A motor controller has to sit inside a drone's arm tube and get rid of its heat there, about 20 W in hover. Datum: the end face of the motor mount's plug inside the tube, and the tube's floor.

The bore is 23 mm wide and 36 high, but its floor is flat for only about 8.5 mm; from there it rises at 45 degrees on both sides. The tube has 3.4 mm holes in the floor, 20 and 96 mm from the face. The face has two M2.5 threads, 12 mm above the floor and 9 mm apart. Above them the motor's leads come through a 15 mm hole, which begins 16 mm above the floor and must stay clear.

The controller is 60 x 15 x 24 mm and weighs 45 g. Its middle lies 60 mm from the face. Its underside has M2.5 threads 48 mm apart, with a 0.5 mm thermal pad beneath. It goes in together with the motor mount and must not swing. Rotor wash cools the tube outside. 150 a year.

Heat must reach the tube wall, so the part is solid 6061-T6, screwed flat to the floor. Its section is a step. A sole 8 mm wide and 3 high fits the narrow flat, and above it the tray widens to the controller's 15 mm, where the bevels have opened far enough. The top lies 5 mm above the floor.

It is 102 mm long, so M3 threads at 20 and 96 mm sit beyond both ends of the controller and pull the sole down along its whole length. The sole, about 760 mm² without its holes, is bedded in heat-sink compound.

A tab 3 mm thick stands up at the mount's end and takes its two screws. Tray, controller and mount therefore slide in as one. The controller's own screws come from below, their heads sunk 2 mm into the sole. It is milled from both sides, drilled from the end for the tab's two screws, and left bare.

The part in CadQuery (millimetres):

```python
"""Controller tray. Screwed to the tube at both ends of the controller, whose heat it leads into the wall and the rotor's wash"""

import cadquery as cq

CLEAR = {2: 2.4, 2.5: 2.9, 3: 3.4, 4: 4.5}  # ISO 273 medium
TUBE_H = 38
TUBE_WALL = 1
TRAY_T, TRAY_W, TRAY_L, TRAY_Z = 5, 15, 102, TUBE_WALL - TUBE_H / 2  # it lies on the tube's floor in heat-sink compound
TRAY_SOLE, TRAY_TAB, TRAY_BOLTS = (8, 3), (3, 15.5), (-20, -96)  # wide, high; thick, high; screws through the tube
TRAY_SCREW = (4.5, -6)
ESC_X = -60
ESC_PITCH = 48
ESC_SCREWS, ESC_SINK = [(ESC_X + s * ESC_PITCH / 2, 0) for s in (-1, 1)], (5.2, 2)

sole = cq.Workplane("XY", origin=(-TRAY_L, 0, 0)).box(
    TRAY_L, TRAY_SOLE[0], TRAY_SOLE[1], centered=(False, True, False))
plate = cq.Workplane("XY", origin=(-TRAY_L, 0, TRAY_SOLE[1])).box(
    TRAY_L, TRAY_W, TRAY_T - TRAY_SOLE[1], centered=(False, True, False))
tab = cq.Workplane("XY", origin=(-TRAY_TAB[0], 0, TRAY_T)).box(
    TRAY_TAB[0], TRAY_W, TRAY_TAB[1] - TRAY_T, centered=(False, True, False))

tray = (
    sole.union(plate).union(tab)
    .faces("<Z").workplane(origin=(0, 0, 0))
    .pushPoints(ESC_SCREWS).cboreHole(CLEAR[2.5], *ESC_SINK)
    .pushPoints([(x, 0) for x in TRAY_BOLTS]).hole(3)
    .faces(">X").workplane(origin=(0, 0, 0))
    .pushPoints([(s * TRAY_SCREW[0], TRAY_SCREW[1] - TRAY_Z) for s in (-1, 1)])
    .hole(CLEAR[2.5], TRAY_TAB[0])
)

result = tray
```
